The forks of a model truck hang on two short arms, and this upright plate passes their load into the body. Heights z are from the table; y is from the centre plane.

- It stands between side walls 49 mm apart, 3 mm thick, each with a slot 3 wide and 12 high centred at z = 21.
- A floor's edge touches its rear face from z = 6.25 to 9.25.
- From behind, two mast plates put in tabs 3 thick and 12 high at y = ±11.25, z = 21. Their front edges back the plate all the way up.
- From the front, two arms 20 high put in tabs 3 thick and 14.5 high at y = ±11.25, z = 39.5.
- The payload is 0.5 N, 46 mm ahead. A knock on a fork's tip makes the arms' tabs pull forward with 24 N in all.
- Push-together by children, without glue.
- Yearly need: 20,000.

The arms and the mast come in from opposite faces at the same y, so their slots are stacked, with 5.25 mm of solid wood between them. The plate starts level with the floor's underside and rises to z = 51, which leaves 4.25 mm above the arm slots. It is 3 mm plywood, cut by laser.

The upper row has six slots at a pitch of 7.5 mm. Two take the arms and four stay empty. At the foot of that row 31 mm of width remains. The 24 N acts 7.25 mm higher, so bending there averages 24 × 7.25 / 46.5, just under 4 MPa.

Each side tab has a solid upper end that locates the plate, and a long spring finger at its lower end that presses by 0.15 mm. Its grip is light, but the forks' load pushes across these tabs and does not draw them out.

The model, in build123d:

```python
"""Front plate, drawn lying flat: x here is the brief's y, and y here is its height z.

The front face is at z = 0, and the thickness runs toward the rear.
"""

from build123d import *

T = 3  # sheet thickness, and width of every slot; set to each batch of sheet as measured
MID_TAB = 12
LONG_TAB = 14.5
TAB_PRESS = 0.15  # over its crowns a tab is this much longer than its slot, +-0.05 with the kerf set to each batch
TAB_LEAD, TAB_LEAD_L = 0.3, 1  # lead-in from tip to crown, 17 degrees
TAB_WAIST = 0.5  # from crown to root a finger falls back, clear of the slot's wall
FINGER = 2.3  # from the end of a tab to its relief slit
SLIT = 0.4
SLIT_DEPTH = 4.5
FREE_FINGER_L = 7  # inside the body, fingers are cut free on both sides
CORNER_R = 2
WHEEL_R = 21
AXLE_Z = WHEEL_R
GEARBOX_H = 22.5
INNER_Y = 24.5  # half the room between the sides
FLOOR_GAP = 0.5  # under the gearbox
FLOOR_TOP_Z = AXLE_Z - GEARBOX_H / 2 - FLOOR_GAP
FLOOR_Z = FLOOR_TOP_Z - T
MAST_TAB_Z = AXLE_Z
SLOT_PITCH, SLOT_Z = 7.5, 39.5  # the upper row of slots
FRONT_PLATE_SLOTS = 6
MAST_Y = 1.5 * SLOT_PITCH  # the arms stand in the row's second slots, the mast plates in their own slots below these
BACKREST_TOP_Z = 51
MIN_Y = (Align.CENTER, Align.MIN)


def finger_flank(crown_x, outward, waist=TAB_WAIST):
    """A finger's working edge, from its root on y = 0 over its crown to its tip; it bulges toward outward (+1 or -1)."""
    crown = (crown_x, T - TAB_LEAD_L)
    with BuildLine(mode=Mode.PRIVATE) as flank:
        TangentArc(crown, (crown_x - outward * waist, 0), tangent=(0, -1))
        TangentArc(crown, (crown_x - outward * TAB_LEAD, T), tangent=(0, 1))
    return flank.line


def solid_flank(x, outward):
    """A tab's end that has no finger, with the same lead-in."""
    with BuildLine(mode=Mode.PRIVATE) as flank:
        Polyline((x, 0), (x, T - TAB_LEAD_L), (x - outward * TAB_LEAD, T))
    return flank.line


def between_flanks(flanks):
    with BuildSketch() as face:
        with BuildLine():
            add(flanks)
            for end in (0, -1):
                Line(*[tuple(flank.vertices().sort_by(Axis.Y)[end]) for flank in flanks])
        make_face()
    return face.sketch


def spring_tab(length, depth, fingers, press, waist):
    """A tab that stands toward +y on an edge, and the slits that let its fingers spring.

    fingers: the ends (-1, +1) that have one. An end without is solid: it locates the tab and takes knocks.
    """
    crown_x = length / 2 + press / len(fingers)
    flanks = [finger_flank(side * crown_x, side, waist) if side in fingers else solid_flank(side * length / 2, side) for side in (-1, 1)]
    with BuildSketch() as slits:
        with Locations(*[(side * (length / 2 - FINGER), T - depth) for side in fingers]):
            Rectangle(SLIT, depth, align=MIN_Y)
        if depth == FREE_FINGER_L:
            with Locations(*[(side * (crown_x - waist + SLIT / 2), T - depth) for side in fingers]):
                Rectangle(SLIT, depth - T, align=MIN_Y)
    return between_flanks(flanks), slits.sketch


def add_tabs(length, *places, depth=SLIT_DEPTH, fingers=(-1, 1), press=TAB_PRESS, waist=TAB_WAIST):
    """Spring tabs on the open sketch; a place is (x, y, the angle in which the tab points)."""
    tab, slits = spring_tab(length, depth, fingers, press, waist)
    with Locations(*[Location((x, y), angle - 90) for x, y, angle in places]):
        add(tab)
        add(slits, mode=Mode.SUBTRACT)


def add_locating_tabs(length, finger, *places):
    """Tabs with one solid end and one long finger, on the right (+1) or left (-1) as the tab points"""
    add_tabs(length, *places, depth=FREE_FINGER_L, fingers=(finger,))


with BuildPart() as plate:
    with BuildSketch() as face:
        with Locations((0, FLOOR_Z)):
            Rectangle(2 * INNER_Y, BACKREST_TOP_Z - FLOOR_Z, align=MIN_Y)
        fillet(face.vertices().group_by(Axis.Y)[-1], CORNER_R)
        add_locating_tabs(MID_TAB, 1, (INNER_Y, AXLE_Z, 0))
        add_locating_tabs(MID_TAB, -1, (-INNER_Y, AXLE_Z, 180))
        with Locations((0, SLOT_Z)), GridLocations(SLOT_PITCH, 0, FRONT_PLATE_SLOTS, 1):
            Rectangle(T, LONG_TAB, mode=Mode.SUBTRACT)
        with Locations((-MAST_Y, MAST_TAB_Z), (MAST_Y, MAST_TAB_Z)):  # for the mast
            Rectangle(T, MID_TAB, mode=Mode.SUBTRACT)
    extrude(amount=T)

result = plate.part
```
